- Each landing leg of a drone carries half of a 2.7 kg battery pack, far below the leg's fixing in the deck. This part ties the leg to the drone's body at the pack's height.
- Datum: an M3 threaded point on the body's upright outer wall.
- The other end meets a lug on the leg, 69.4 mm outboard and 65.2 mm below. The lug's end face is 14 mm wide, looks toward the body and leans 8°, its top inward. It has an M4 thread.
- Worst load: a 3 g sideways knock on the pack, 79 N shared by two of these parts.
- Spray and detergent.
- 600 a year.

Two faces that aren't parallel have to be joined, under about 40 N each. A milled link would be heavy and slow to make. A laser-cut strip with two bends does it without a tool.

The strip is 5052, which bends well, 2 mm thick and as wide as the lug, 14 mm. One tab lies on the upright wall. The first bend turns the strip outward by about 57°, and the second turns it back by about 49° onto the leaning lug. Both have a 2 mm inside radius. The holes are 3.4 and 4.5 mm, each 6 mm from its tab's end.

The crank puts the upper bend about 7.6 mm off the line between the screws. With 40 N sideways, 55 N runs along that line: 55 × 7.6/9.3 = 45 MPa in bending, well under the alloy's yield of about 190 MPa.

The part in FreeCAD (millimetres):

```python
"""Leg brace."""

import FreeCAD as App
import Part
from FreeCAD import Vector

HOVER = 400
ARM_Z = HOVER + 540
SKID_Y, SKID_Z = 180, HOVER + 14
LEAN = 8  # of legs and side panels
CLEAR = {3: 3.4, 4: 4.5}  # clearance holes
GASKET_GAP = 2
BLOCK_LOW = -25
DECK_T = 2
DECK_LOW = ARM_Z + BLOCK_LOW
FLOOR_HOLE = 11
CORE_W = 112
CORE_H = 198
CORE_Z = DECK_LOW - DECK_T - GASKET_GAP - CORE_H
CLAMP_V = 250
CLAMP_LUG = (14, 20)
BRACE_W, BRACE_T, BRACE_R, BRACE_TAB = 14, 2, 2, (6, 11)  # ties each leg, and the pack on it, to the core


def normal(a, b):
    """The unit normal, in the YZ plane, of the line from a to b."""
    return Vector(1, 0, 0).cross(b - a).normalize()


def bent(points, thickness, radius):
    """The section of a bent sheet, from the corners of its middle line."""
    middle = radius + thickness / 2
    sides, starts, ends = [], [], []
    for offset in (thickness / 2, -thickness / 2):
        side = []
        start = points[0] + normal(points[0], points[1]) * offset
        starts.append(start)
        for a, p, b in zip(points, points[1:], points[2:]):
            n1, n2 = normal(a, p), normal(p, b)
            turn = 1 if n1.dot(b - p) > 0 else -1
            centre = p + (n1 + n2) * (turn * middle / (1 + n1.dot(n2)))
            reach = offset - turn * middle
            first, last = centre + n1 * reach, centre + n2 * reach
            halfway = centre + (n1 + n2).normalize() * reach
            side.append(Part.LineSegment(start, first).toShape())
            side.append(Part.Arc(first, halfway, last).toShape())
            start = last
        end = points[-1] + normal(points[-2], points[-1]) * offset
        side.append(Part.LineSegment(start, end).toShape())
        ends.append(end)
        sides.append(side)
    end_edge = Part.LineSegment(ends[0], ends[1]).toShape()
    start_edge = Part.LineSegment(starts[1], starts[0]).toShape()
    return Part.Face(Part.Wire([*sides[0], end_edge, *reversed(sides[1]), start_edge]))


BRACE_EYE = App.Placement(
    Vector(0, CORE_W / 2 - SKID_Y, SKID_Z - CORE_Z - FLOOR_HOLE), App.Rotation(Vector(1, 0, 0), -LEAN)
) * App.Placement(Vector(0, CLAMP_LUG[1], CLAMP_V), App.Rotation())
BRACE_LINE = [
    Vector(0, -BRACE_T / 2, BRACE_TAB[0]),
    Vector(0, -BRACE_T / 2, -BRACE_TAB[1]),
    *[BRACE_EYE.multVec(Vector(0, BRACE_T / 2, v)) for v in (BRACE_TAB[1], -BRACE_TAB[0])],
]

section = bent(BRACE_LINE, BRACE_T, BRACE_R)
brace = section.translated(Vector(-BRACE_W / 2, 0, 0)).extrude(Vector(BRACE_W, 0, 0))
for place, d in ((App.Placement(), CLEAR[3]), (BRACE_EYE, CLEAR[4])):
    length = 2 * BRACE_T + 1
    hole = Part.makeCylinder(d / 2, length, Vector(0, -length / 2, 0), Vector(0, 1, 0))
    brace = brace.cut(hole.transformed(place.toMatrix()))

result = brace
Part.show(result)
```
